Halfway along each arm of a chair, a slender post props it from the seat's side rail.

- Datum: the centre of the post's foot, on top of the rail.
- Rail: 32 mm thick, its outer edge 34 mm outboard; it will be bored to suit.
- Arm: its underside is 187 mm up and its centre 31 mm outboard. It is about 25 mm wide and 21 thick, drops on from above and will be bored to suit. Its other supports keep it from moving sideways.
- Worst load: 700 N straight down on the arm above the post.
- It should look light and curved, to go with the arm.
- The chair stands indoors, and 400 posts are needed a year.

The arm lies 31 mm further out than the foot, so the post has to cross over on the way up. I give it a gentle S and a round section that tapers from 18 mm at the seat to 12 mm under the arm.

The curve bulges about 11 mm from the straight line between its ends. Under 700 N that bends the 14 mm section with 7.7 N·m, and with the direct pressure it sees about 33 MPa. Walnut takes about 100 along the grain, but the steepest part crosses the grain at about 19 degrees and is weaker, so I would not make the curve bolder.

Both ends are straight and upright, so the arm drops on without forcing. The foot goes 18 mm into the rail. The head's straight length is 16 mm, of which about 11 enter the arm. Both are 0.1 mm under the nominal diameter, for glue. The post is routed from a small blank, and one shape serves both sides when turned round.

The part in CadQuery (millimetres):

```python
"""Side post."""

from math import sqrt
import cadquery as cq

PLAY = 0.1  # taken off the diameter, for glue
SEAT_Z = 482
ROUND = 4 * (sqrt(2) - 1) / 3  # the fullness of a circle
SIDE_POST = [(SEAT_Z, 226, 18), (512, 231, 17), (538, 239, 16), (564, 248, 15), (592, 255, 14), (628, 257, 13), (664, 257, 12)]  # z, x, diameter
SIDE_POST_FOOT, SIDE_POST_HEAD = 18, 16  # straight ends that go into the sockets


def oval(origin, d, full):
    """A section between a circle (ROUND) and a square (1)."""
    r = d / 2
    section = cq.Workplane("XY", origin=origin)
    for a, b in ((r, 0), (0, r), (-r, 0), (0, -r)):
        section = section.bezier([(a, b), (a - b * full, b + a * full), (a * full - b, b * full + a), (-b, a)])
    # one smooth edge all round
    return cq.Face.makeFromWires(section.wire().val()).clean()


rings = [oval((x - SIDE_POST[0][1], 0, z - SEAT_Z), d - PLAY, ROUND) for z, x, d in SIDE_POST]
foot = cq.Solid.extrudeLinear(rings[0], cq.Vector(0, 0, -SIDE_POST_FOOT))
head = cq.Solid.extrudeLinear(rings[-1], cq.Vector(0, 0, SIDE_POST_HEAD))

post = (
    cq.Workplane(obj=cq.Solid.makeLoft([ring.outerWire() for ring in rings]))
    .union(cq.Workplane(obj=foot))
    .union(cq.Workplane(obj=head))
)

result = post
```
